- Upper half of a slide-in battery case for a toy quadcopter. It hangs the pack in the aircraft and holds it against a pull of 15 N toward the tail.
- Datum, mm: aircraft's centreline, ground level, y toward the tail.
- Lower half: rim at z = 7.8, 18.6 wide, y = -18 to 37.5, tail end rounded, with a lip 0.8 high on the inner half of its long walls. It takes screws 1.4 x 4 at (±7, -15.7) and (0, 35.1).
- Aircraft: two rails from z = 12.9 to 13.7, their inner edges at x = ±7.2, with free height to z = 15. The pack enters from the tail.
- Catch: a square hook 2.6 wide at x = 3.7, its holding face at y = -13.1, drops to z = 11.8.
- Inside: cell top at z = 11.25, to be cushioned. Circuit board top at z = 8.6, with a contact socket 6.4 wide at x = -1.3 that opens forward, and a lamp at (3.3, -15.6). Under the board a USB micro-B socket for charging faces forward; it needs an opening 8.6 wide about x = 0 that reaches up to z = 8.2. Against a plug's push the board has shoulders at y = -6.7, from x = ±7.3 to ±8.1.
- Lithium cell; 200,000 a year.

One piece should set both the hooks and the contacts, or their errors add up. The lid therefore carries four hooks above and places the circuit board below, with ribs and with stops that take a plug's push off the cell.

The hooks reach x = ±8.1, 0.9 mm over the rails, with 0.2 mm of play above them. Chamfers on their noses lift a drooping pack onto the rails. Windows under the hooks let core blades form their undersides, so the mould needs no slides.

The roof ends at z = 12.7 and is 0.75 mm thick, which leaves 0.7 mm over the cell for a cushion. A slot of 3.6 x 2 mm takes the catch. With the hooks resting on the rails the roof hangs 0.2 mm lower, at z = 12.5, and the catch meets 12.5 - 11.8 = 0.7 mm of it. At 15 N its edge bears 15 / (2.6 x 0.7) = 8.2 MPa, which polypropylene stands.

The material is the flame-retardant grade, for the cell's sake. Screw heads sink into wells, so nothing but the hooks stands above the roof. Openings serve the contacts, the lamp and the charging socket.

The part in CadQuery (millimetres):

```python
"""Pack lid. Its bosses and stops place the board, so that hooks and contacts take their places from one piece."""

import math
import cadquery as cq

DRAFT = 0.6
PP_WALL = 0.8
PACK_X, PACK_FRONT, PACK_END, PACK_SEAM, PACK_TOP = 9.3, -18, 37.5, 7.8, 12.7  # it lies forward in the bay to balance the aircraft
PACK_CORNER, PACK_FACET = 32, (7.6, 35.3)
PACK_WALL = 0.9
PACK_FLOOR = 0.75
PACK_LAP = 0.8
PACK_PLAY = 0.2
PACK_SCREWS, PACK_SEAT = [(7, PACK_FRONT + 2.3), (-7, PACK_FRONT + 2.3), (0, PACK_END - 2.4)], PACK_SEAM + 1
HOOKS_Y, HOOK_L, HOOK_X, HOOK_LEAD = (-3.4, 18.5), 3.6, (6, 6.95, 8.1), (1.5, 0.5)
RAIL_LOW = PACK_TOP + PACK_PLAY
RAIL_TOP = RAIL_LOW + PP_WALL
HOOK_TOP = RAIL_TOP + PACK_PLAY + PP_WALL
CONTACT_X = -1.3
CONTACT_W = 6.4
SOCKET_Y = PACK_FRONT + 2.9
CATCH_X, CATCH_SLOT = 3.7, (PACK_FRONT + 4.6, PACK_FRONT + 6.6)
CHARGE_LAMP = (3.3, PACK_FRONT + 2.4)
CELL_Y = PACK_FRONT + 12.6
PACK_BOARD_Y = PACK_FRONT + 1.1
PACK_BOARD_X = (4.85, 8.1)
PACK_BOARD_NOTCH = (7.1, 10.2)
PACK_BOARD_RESTS = (4.7, 8.3)
USB_W = 8.6
CLEAR = 1.6
HEAD_ROOM = 2.9
BOARD_T = 0.8


def rise(height, angle=DRAFT):
    return abs(height) * math.tan(math.radians(angle))


def drafted(sketch, z0, z1, draft=DRAFT):
    """The sketch at z0, narrowing by the draft on its way up or down to z1."""
    solid = cq.Workplane("XY").placeSketch(sketch).extrude(abs(z1 - z0), taper=draft)
    if z1 < z0:
        solid = solid.mirror("XY")
    return solid.translate((0, 0, z0))


def block(x0, x1, y0, y1, z0, z1, draft=0, radius=0):
    """A box with these sizes at z0. Toward z1 a positive draft narrows it, a negative one widens it."""
    grow = rise(z1 - z0, -draft) if draft < 0 else 0
    plan = cq.Sketch().rect(x1 - x0 + 2 * grow, y1 - y0 + 2 * grow)
    if radius:
        plan = plan.vertices().fillet(radius + grow)
    solid = drafted(plan, z1, z0, -draft) if draft < 0 else drafted(plan, z0, z1, draft)
    return solid.translate(((x0 + x1) / 2, (y0 + y1) / 2, 0))


def turned(points):
    """An outline of (radius, z) revolved about z."""
    return cq.Workplane("XZ").polyline(points).close().revolve(360, (0, 0, 0), (0, 1, 0))


def post(radius, z0, z1, draft=DRAFT):
    """A round post with this radius at z0, narrowing toward z1."""
    return turned([(0, z0), (radius, z0), (radius - rise(z1 - z0, draft), z1), (0, z1)])


def web(points, width, plane="XZ"):
    """An outline on an upright plane, given a width across it."""
    return cq.Workplane(plane).polyline(points).close().extrude(width / 2, both=True)


def both_sides(solid):
    return solid.union(solid.mirror("YZ"))


def pack_plan(inset=0):
    """Square at the contacts; at the other end two facets and an arc."""
    x, corner, (facet_x, facet_y) = PACK_X - inset, PACK_CORNER - inset / 4, (size - 0.7 * inset for size in PACK_FACET)
    return (
        cq.Sketch()
        .arc((facet_x, facet_y), (0, PACK_END - inset), (-facet_x, facet_y))
        .segment((-facet_x, facet_y), (-x, corner))
        .segment((-x, corner), (-x, PACK_FRONT + inset))
        .segment((-x, PACK_FRONT + inset), (x, PACK_FRONT + inset))
        .segment((x, PACK_FRONT + inset), (x, corner))
        .segment((x, corner), (facet_x, facet_y))
        .assemble()
        .vertices()
        .fillet(1.2 - inset / 2)
    )


def seam_lap(play=0):
    """The inner half of each long wall rises from the base into the lid."""
    inner = PACK_X - PACK_WALL
    return both_sides(block(inner + 0.02 - 2 * play, inner + PACK_WALL / 2 + play, CELL_Y + 0.3 - play, PACK_CORNER - 1.5 + play, PACK_SEAM - 0.2, PACK_SEAM + PACK_LAP + play))


def hook_windows(y):
    return both_sides(block(HOOK_X[1], HOOK_X[2] + 0.1, y - HOOK_L / 2 - 0.1, y + HOOK_L / 2 + 0.1, PACK_SEAM, HOOK_TOP - PP_WALL))


def hook_lead_in():
    """The chamfer under the nose of a left hook, which lifts a drooping pack onto its rail."""
    (length, depth), low, (_, neck, tip) = HOOK_LEAD, HOOK_TOP - PP_WALL, HOOK_X
    nose = -HOOK_L / 2
    return web([(nose - 0.1, low - 0.1), (nose - 0.1, low + depth), (nose, low + depth), (nose + length, low), (nose + length, low - 0.1)], tip - neck + 0.1, "YZ").translate(((neck + tip + 0.1) / 2, 0, 0))


ceiling, board, (notch_x, notch_y), (stem, neck, tip) = PACK_TOP - PACK_FLOOR, PACK_SEAM + BOARD_T, PACK_BOARD_NOTCH, HOOK_X

lid = drafted(pack_plan(), PACK_SEAM, PACK_TOP).faces(">Z").edges().chamfer(0.2)
lid = lid.cut(drafted(pack_plan(PACK_WALL), PACK_SEAM, ceiling))
lid = lid.cut(seam_lap(0.06))

boss = turned([(0, PACK_SEAM), (1.9, PACK_SEAM), (2.1, PACK_SEAM + 0.3), (2.14, ceiling + 0.1), (0, ceiling + 0.1)])
head = post(HEAD_ROOM / 2 - 0.04, PACK_SEAT, PACK_TOP, -DRAFT)
shank = post(CLEAR / 2, PACK_SEAM, PACK_TOP, 0)
for x, y in PACK_SCREWS:
    lid = lid.union(boss.translate((x, y, 0)))
    lid = lid.cut(head.translate((x, y, 0)))
    lid = lid.cut(shank.translate((x, y, 0)))

for y in PACK_BOARD_RESTS:  # hold the board down
    lid = lid.union(both_sides(block(PACK_BOARD_X[1] - 0.6, PACK_X - 0.5, PACK_BOARD_Y + y - 0.4, PACK_BOARD_Y + y + 0.4, board, ceiling + 0.1, -DRAFT)))
lid = lid.union(both_sides(block(notch_x + 0.2, PACK_X - 0.5, PACK_BOARD_Y + notch_y + 0.1, CELL_Y - 0.2, PACK_SEAM, ceiling + 0.1, -DRAFT)))  # take a plug's push off the cell

hook = web([(stem, ceiling), (neck, ceiling), (neck, HOOK_TOP - PP_WALL), (tip, HOOK_TOP - PP_WALL), (tip, HOOK_TOP), (stem + 0.2, HOOK_TOP), (stem, HOOK_TOP - 0.2)], HOOK_L)
for y in HOOKS_Y:
    lid = lid.union(both_sides(hook.translate((0, y, 0))))
    lid = lid.cut(both_sides(hook_lead_in().translate((0, y, 0))))
    lid = lid.cut(hook_windows(y))

lid = lid.cut(block(CONTACT_X - CONTACT_W / 2 - 0.1, CONTACT_X + CONTACT_W / 2 + 0.1, PACK_FRONT - 1, SOCKET_Y, PACK_SEAM, PACK_TOP + 1, -DRAFT))
lid = lid.cut(block(-USB_W / 2, USB_W / 2, PACK_FRONT - 1, PACK_FRONT + 1.5, PACK_SEAM, PACK_SEAM + 0.4))
lid = lid.cut(block(CATCH_X - 1.8, CATCH_X + 1.8, *CATCH_SLOT, ceiling - 0.2, PACK_TOP + 1, radius=0.3))
lid = lid.cut(post(0.6, ceiling - 0.1, PACK_TOP, 0).translate((*CHARGE_LAMP, 0)))

result = lid
```
